A welding robot's carriage runs on two floor beams. This part is the top of the beam that also holds the drive rack. Datum: mid-length on the beam's centreline, x along, y across.

- Beam 4,200 long; its 12 mm upright web is welded below, on y = 0.
- Rail on 12 mm seat bars on top: 34 M12 screws at 105 pitch, centred on x = 100, y = 0, reaching 24 below the rail.
- End stops on top: two M12 each at x = −1,715 and 1,915, y = ±18, reaching 18 below their feet.
- Rack hung underneath: 24 M8 threads, 20 deep, at 125 pitch from x = −1,916.4, y = −104.
- Two switch cams 25 wide are welded on top, centred on y = 102.5.
- Room across: y = −117 to 120. The drive pinion is lowered in past the edge on the rack's side, and its teeth reach y = −118.
- Load: about 28 kN down through three blocks 400 apart; 9 kN along the rack.
- Indoors, weld spatter. 20 a year.

The part is a long flat plate with accurate rows of holes, so I laser-cut it from S355 and drill the small and tapped holes in a jig. S355 welds readily to web and seat bars.

I make it 20 mm thick. The stop screws then find 18 mm of thread, one and a half diameters. The rail screws use 12 mm here and 12 mm in the seat bar, tapped together. M8 × 35 screws pass down through 9 mm clearance holes and hold 15 mm in the rack.

The width is 230 mm, to y = ±115. On one side that ends flush with the cam. On the other it leaves 6.5 mm of steel outside the rack's holes, while the teeth still stand clear of the edge for the pinion.

The rack holds by friction: 24 screws × 19 kN × 0.15 = 68 kN, against 9 kN of drive.

CAD program (CadQuery, mm):

```python
"""Rack flange."""

import math
import cadquery as cq

CLEAR = {3: 3.4, 4: 4.5, 5: 5.5, 6: 6.6, 8: 9, 10: 11, 12: 13.5, 16: 18, 20: 22, 24: 26}


def row(pitch, count, middle=0):
    return [middle + pitch * (k - (count - 1) / 2) for k in range(count)]


RAIL_PITCH = 105
BLOCK_L = 140
STOP_BOLTS = [(20, -18), (20, 18)]
SHOCK_OUT = 55
STRIKER_OUT = 20
TRACK_L = 4200
TRACK_X = 620
GAUGE = 720
BEAM_W = 230
TOP_T = 20
TRAVEL, TRAVEL_BLOCK_X = (-450, 2050), row(400, 3, -80)
TRAVEL_SPAN = TRAVEL_BLOCK_X[2] - TRAVEL_BLOCK_X[0] + BLOCK_L + 2 * STRIKER_OUT
TRAVEL_RAIL_L, TRAVEL_STOP_GAP = 34 * RAIL_PITCH, TRAVEL[1] - TRAVEL[0] + TRAVEL_SPAN + 2 * SHOCK_OUT
TRAVEL_RAIL_X = TRAVEL_BLOCK_X[1] + sum(TRAVEL) / 2
RACK_M = 3
RACK_Y = 239
RACK_BOLT_Y = 17
RACK_BOLT_X = row(125, 24)
DRIVE_X = -660
RACK_X = DRIVE_X + round(sum(TRAVEL) / 2 / (RACK_M * math.pi)) * RACK_M * math.pi  # centred on the pinion's travel, to a whole tooth


def rail_holes(length, middle=0):
    return [(x, 0) for x in row(RAIL_PITCH, int((length - 40) // RAIL_PITCH) + 1, middle)]


def stop_holes(gap, middle=0):
    return [(middle + side * (gap / 2 + x), y) for side in (-1, 1) for x, y in STOP_BOLTS]


def make_front_flange():
    return (
        cq.Workplane("XY")
        .box(TRACK_L, BEAM_W, TOP_T, centered=(True, True, False))
        .faces(">Z")
        .workplane(origin=(0, 0, TOP_T))
        .pushPoints(stop_holes(TRAVEL_STOP_GAP, TRAVEL_RAIL_X - TRACK_X))
        .hole(12)
        .pushPoints(rail_holes(TRAVEL_RAIL_L, TRAVEL_RAIL_X - TRACK_X))
        .hole(12)  # tapped together with the rail seats
    )


result = (
    make_front_flange()
    .faces(">Z")
    .workplane(origin=(0, 0, TOP_T))
    .pushPoints([(RACK_X + x - TRACK_X, RACK_Y + RACK_BOLT_Y - GAUGE / 2) for x in RACK_BOLT_X])
    .hole(CLEAR[8])
)
```
